This part carries a valve's diaphragm actuator on the body's neck and guides its stem. From the neck's shoulder it reaches 22 mm down into an M88 x 2 thread and an 89 mm bore sealed by an 84 x 3 O-ring; 73 mm up it clamps a diaphragm, free inside 112 mm, under a cover held by twelve M8 screws in 11 mm sleeves on a 144 mm circle; and 50 mm up it stops a disc, flat to 80 mm across, that presses with 7.5 kN if the supply fails under command. A 21 mm stack of bush, seals and M24 x 1.5 end cap for the 15.9 mm stem enters from 64 mm below the shoulder, 67.2 mm deep, and a 48 mm spring round it stands on a floor 17.9 mm below the shoulder; raw water at 10 bar lies underneath, the chamber above breathes through G1/4, and 5,000 are made a year.

Stem and neck thread must share one axis, so a single moulding in PA6-GF30 holds both, and spigot and gland are cut in one chucking. The guide sleeve runs down the middle, with the spring round it.

Eight ribs, 2 mm thick at their tips, rise outside the spring to stop the disc. They touch it over about 230 mm², so 7.5 kN presses them with 32 MPa. That is acceptable for a rare overload, not for years.

Walls are 4.1 mm. The 13 mm flange is cored from below, which leaves a solid joint face for the diaphragm and a 16 mm boss round each screw. Each boss grips its steel sleeve by 0.08 mm. The flange's inner edge is rounded at 3 mm where the diaphragm rolls over it.

The O-ring's 3 mm cord has a 2.4 mm gap, a squeeze of 20%. Four hollow pads stand on the side; the foot of one stays solid for the breathing port.

The model, in FreeCAD:

```python
"""Housing."""

import FreeCAD as App
import Part
from FreeCAD import Vector
from math import radians, sin, tan

NECK_Z = 245
RIM_Z = 319
LOWER_SEAT_Z = 107
UPPER_SEAT_Z = 135
WALL, WEB = 4.1, 2.4  # walls and webs of the actuator
DRAFT = 0.6
PLAY = 0.1
LEAD_IN_L = 2.5
LEAN = tan(radians(DRAFT))
NECK_THREAD = 88
CAP_THREAD, CAP_PITCH = 24, 1.5
CONTROL_THREAD = 13.16
FLANGE_R = 160.5 / 2
HOUSING_FLANGE = 13
RIM_R = 79
RIM_T = 2
HOUSING_H = RIM_Z - RIM_T / 2 - NECK_Z
BOLTS = 12
BOLT_R = 72
WAIST_R, WAIST_H, BOWL_R, BOWL_H, BRIM_R, BRIM_H = 47.5, 27, 52, 41.5, 61, 56.5
PADS, PAD_R, PAD_W, PAD_Z = 4, 54.5, 21, 22
LIMITER_D = 11
LIMITER_GRIP = 0.08
BOLT_BOSS_D = 16
CLAMP_R = 56
ROLL_EDGE = 3
BEAD_R = 62.5
SPIGOT_R, SPIGOT_L, SPIGOT_LAND, STOP_RIBS = 44.5, 22, 8.5, 8
SLEEVE_R = 15
GUIDE_D = 16
BUSH_L = 30
STACK_D = 21
STACK_STEP = 6.6
PLUG_H = 21.5
SEAL_DEPTH = 5.5
WASHER_T = 6
DISC_T = 6
DISC_LIFT = 21
SHAFT_SEALS = 2
SPACER_T = 3
CAP_L = 21
CAP_THREAD_L = 10
CAP_HEAD = 8
OVERTRAVEL = 5  # with the cover off, the plug meets the end cap after this much, and holds the spring captive
SPRING_D = 48
SPIGOT_GROOVE = (SPIGOT_R - 2.4, 4, LEAD_IN_L)
PLUG_Z = UPPER_SEAT_Z + SEAL_DEPTH
STROKE = UPPER_SEAT_Z - LOWER_SEAT_Z + 2 * SEAL_DEPTH
DISC_Z = RIM_Z + DISC_LIFT - DISC_T
SHAFT_Z = PLUG_Z + PLUG_H + WASHER_T
CAP_Z = SHAFT_Z + OVERTRAVEL + CAP_HEAD
GLAND_Z, GLAND_DEPTH = CAP_Z - NECK_Z, CAP_L + SHAFT_SEALS * STACK_STEP + SPACER_T + BUSH_L
SLEEVE_TOP = GLAND_Z + GLAND_DEPTH + 3

ORIGIN = Vector(0, 0, 0)
X_AXIS, Y_AXIS, Z_AXIS = Vector(1, 0, 0), Vector(0, 1, 0), Vector(0, 0, 1)


def outline(*corners):
    """A face in the XZ plane through corners (u, v); a third number rounds that corner."""
    points = [Vector(c[0], 0, c[1]) for c in corners]
    starts, ends, arcs = list(points), list(points), {}
    for i, corner in enumerate(corners):
        if len(corner) == 3:
            point, radius = points[i], corner[2]
            back = (points[i - 1] - point).normalize()
            ahead = (points[(i + 1) % len(points)] - point).normalize()
            half = back.getAngle(ahead) / 2
            starts[i] = point + back * (radius / tan(half))
            ends[i] = point + ahead * (radius / tan(half))
            middle = point + (back + ahead).normalize() * (radius / sin(half) - radius)
            arcs[i] = Part.Arc(starts[i], middle, ends[i]).toShape()
    edges = []
    for i in range(len(points)):
        edges.append(Part.LineSegment(ends[i - 1], starts[i]).toShape())
        if i in arcs:
            edges.append(arcs[i])
    return Part.Face(Part.Wire(edges))


def revolved(*corners):
    """The solid about Z with corners (radius, z)."""
    return outline(*corners).revolve(ORIGIN, Z_AXIS, 360)


def ring(tool, count, start=0):
    """Copies of a solid, evenly spaced about Z."""
    return Part.makeCompound([tool.rotated(ORIGIN, Z_AXIS, start + i * 360 / count) for i in range(count)])


def rectangle(x, y, z, length, width):
    """A level rectangular wire centred on (x, y, z)."""
    u, v = length / 2, width / 2
    return Part.makePolygon([
        Vector(x - u, y - v, z), Vector(x + u, y - v, z), Vector(x + u, y + v, z), Vector(x - u, y + v, z), Vector(x - u, y - v, z)
    ])


def web(x, y, length, width, tip, root):
    """A web along x that thickens from the height of its tip to that of its root."""
    growth = 2 * abs(root - tip) * LEAN
    return Part.makeLoft([rectangle(x, y, tip, length, width), rectangle(x, y, root, length + growth, width + growth)], True)


def webs(count, inner, outer, width, tip, root):
    """Radial webs, half a pitch off +x, that thicken from the height of their tip to that of their root."""
    return ring(web((inner + outer) / 2, 0, outer - inner, width, tip, root), count, 180 / count)


def core_r(thread, pitch):
    """The minor radius of an inside thread."""
    return round(thread / 2 - 0.54 * pitch, 1)


def flange_pockets(thickness, inner):
    """The coring of a flange from z = 0 up. It leaves a boss round each bolt, which two webs tie to the wall"""
    outer, floor = FLANGE_R - 3, thickness - WALL
    boss = revolved((0, 0), (BOLT_BOSS_D / 2, 0), (BOLT_BOSS_D / 2 + 0.15, thickness), (0, thickness))
    pockets = revolved((inner, 0), (outer, 0), (outer - 0.2, floor), (inner + 0.1, floor))
    pockets = pockets.cut(ring(boss.translated(Vector(BOLT_R, 0, 0)), BOLTS))
    for side in (-1, 1):
        y = side * (BOLT_BOSS_D - WEB - 1) / 2
        pockets = pockets.cut(ring(web(BOLT_R - BOLT_BOSS_D / 2, y, BOLT_BOSS_D, WEB, 0, thickness), BOLTS))
    return pockets


def pad(inset=0):
    """A pad on the housing's side, round at its foot; with an inset, the hollow behind it."""
    half = PAD_W / 2 - inset
    face = outline((-half, -half, half - 0.5), (half, -half, half - 0.5), (half + 0.5, 32), (-half - 0.5, 32))
    block = face.extrude(Vector(0, 12, 0))
    block = block.rotated(ORIGIN, Z_AXIS, 90).rotated(ORIGIN, Y_AXIS, DRAFT).translated(Vector(PAD_R - inset, 0, PAD_Z))
    front = max(block.Faces, key=lambda f: f.CenterOfMass.x)
    return block.makeFillet(1.2, front.Edges)


def spigot():
    """Corners of the housing's spigot: thread, the O-ring's land and the shoulder"""
    crest, land = NECK_THREAD / 2, SPIGOT_R - PLAY
    return [(crest - 1.3, -SPIGOT_L), (crest, 1.3 - SPIGOT_L), (crest, -SPIGOT_LAND), (land, 0.4 - SPIGOT_LAND), (land, 0), (WAIST_R - 0.6, 0)]


def gland_bore():
    """Corners of the bore for end cap, seal stack and guide bush, from its mouth in"""
    core, end = core_r(CAP_THREAD, CAP_PITCH), -CAP_THREAD_L - 3 * CAP_PITCH
    return [(core, 0), (core, end), (STACK_D / 2, end - LEAD_IN_L), (STACK_D / 2, -GLAND_DEPTH), (GUIDE_D / 2, -GLAND_DEPTH)]


def housing_shell():
    under, floor, inner, stop = HOUSING_H - HOUSING_FLANGE, WALL - SPIGOT_L, SPIGOT_R - 5, DISC_Z - STROKE - NECK_Z
    housing = revolved((0, GLAND_Z), (SLEEVE_R - 0.4, GLAND_Z), (SLEEVE_R, -SPIGOT_L, 0.5), *spigot(), (WAIST_R - 0.3, 0.5), (WAIST_R, WAIST_H),
                       (BOWL_R, BOWL_H), (BRIM_R, BRIM_H), (BRIM_R + 0.1, under), (FLANGE_R - 0.2, under, 0.5), (FLANGE_R, HOUSING_H - 1),
                       (RIM_R, HOUSING_H), (0, HOUSING_H))
    housing = housing.fuse(ring(pad(), PADS))

    # the lower chamber round the guide sleeve
    # the foot of one pad stays solid for the vent
    foot = Part.makeCylinder(PAD_W / 2 - 1, PAD_W, Vector(WAIST_R - PAD_W / 2, 0, PAD_Z - 1), X_AXIS)
    hollows = ring(pad(3.2), PADS).cut(foot)
    chamber = revolved((0, HOUSING_H + 1), (BEAD_R, HOUSING_H + 1), (BEAD_R, HOUSING_H), (CLAMP_R + 0.2, HOUSING_H, ROLL_EDGE), (CLAMP_R, BRIM_H - 1),
                       (BOWL_R - WALL, BOWL_H + 0.5), (WAIST_R - WALL, WAIST_H + 0.5), (WAIST_R - WALL - 0.3, 3), (inner + 0.1, -1.5),
                       (inner - 0.1, floor, 0.5), (SLEEVE_R, floor, 0.5), (SLEEVE_R - 0.4, SLEEVE_TOP, 2), (0, SLEEVE_TOP))
    chamber = chamber.fuse(hollows)
    chamber = chamber.cut(webs(STOP_RIBS, SPRING_D / 2 + 1.5, PAD_R, 2, stop, floor - 1))  # they stop the lower disc
    housing = housing.cut(chamber)

    housing = housing.cut(flange_pockets(HOUSING_FLANGE, BRIM_R + 0.1).translated(Vector(0, 0, under)))

    # a straight waist grips each bolt's sleeve
    mouth, waist = LIMITER_D / 2, (LIMITER_D - LIMITER_GRIP) / 2
    bolt_hole = revolved((0, under), (mouth, under), (waist, under + 3), (waist, HOUSING_H - 3), (mouth, HOUSING_H), (0, HOUSING_H))
    housing = housing.cut(ring(bolt_hole.translated(Vector(BOLT_R, 0, 0)), BOLTS))

    guide = Part.makeCylinder(GUIDE_D / 2 + 0.5, HOUSING_H - GLAND_Z, Vector(0, 0, GLAND_Z))
    return housing.cut(guide)


root, width, start = SPIGOT_GROOVE
groove_base = Vector(0, 0, -start - width)
groove = Part.makeCylinder(WAIST_R, width, groove_base).cut(Part.makeCylinder(root, width, groove_base))
gland = revolved((0, 0), *gland_bore(), (0, -GLAND_DEPTH))
gland = gland.rotated(ORIGIN, X_AXIS, 180).translated(Vector(0, 0, GLAND_Z))
cap_thread = Part.makeCylinder(CAP_THREAD / 2, CAP_THREAD_L + 2 * CAP_PITCH, Vector(0, 0, GLAND_Z))
# vent of the lower chamber
vent = Part.makeCylinder(CONTROL_THREAD / 2, 18, Vector(WAIST_R - 9, 0, PAD_Z), X_AXIS)

result = housing_shell().cut(groove).cut(gland).cut(cap_thread).cut(vent).removeSplitter()
Part.show(result)
```
